Hand tools get put down on the right front deck of our field rover during service. Give that spot a surface that protects the paint and keeps them from sliding. Two equal pieces side by side are wanted, so two a year.

The deck is flat, powder-coated aluminium, sloping 11° down to the nose. Measured on it, x from the centreline and y forward from the ridge at its rear:
- the flat ends at x 144 on this side, where the bend begins;
- another strip's edge lies at x 72;
- a bracket begins at y 144;
- the lid's gasket begins about 1 mm behind the ridge.

Expect sun, rain, mud and a hose-free wipe down. Nothing here may need a hole in the deck.

Sun and rain point to EPDM rubber. A self-adhesive sheet needs no holes, and laser cutting needs no tool for two pieces.

Each strip is 19 x 116 mm and 2 mm thick, thick enough to hold a tool off the paint. The corners have a 1.5 mm radius, so that there is no sharp tip to peel.

The pair sits at x 94 and 127, from y 22 to 138. That leaves 7.5 mm to the deck's bend, 12.5 mm to the neighbouring strip and 6 mm to the bracket. Between the two, a 14 mm channel runs down the slope and lets water and mud away.

On the level, a tool needs a friction of only tan 11° = 0.19 to stay put. On wet or muddy rubber that has still to be tried.

CAD program (OpenSCAD, mm):

```openscad
// Deck strip, drawn about its own middle: x across the deck, y along its slope, the glued face at z = 0.

$fn = 96;

STRIP_SIZE = [19, 116, 2];
corner_radius = 1.5;

module panel(size, radius) {
    offset(r = radius)
        square([size[0] - 2 * radius, size[1] - 2 * radius], center = true);
}

linear_extrude(height = STRIP_SIZE[2])
    panel(STRIP_SIZE, corner_radius);
```
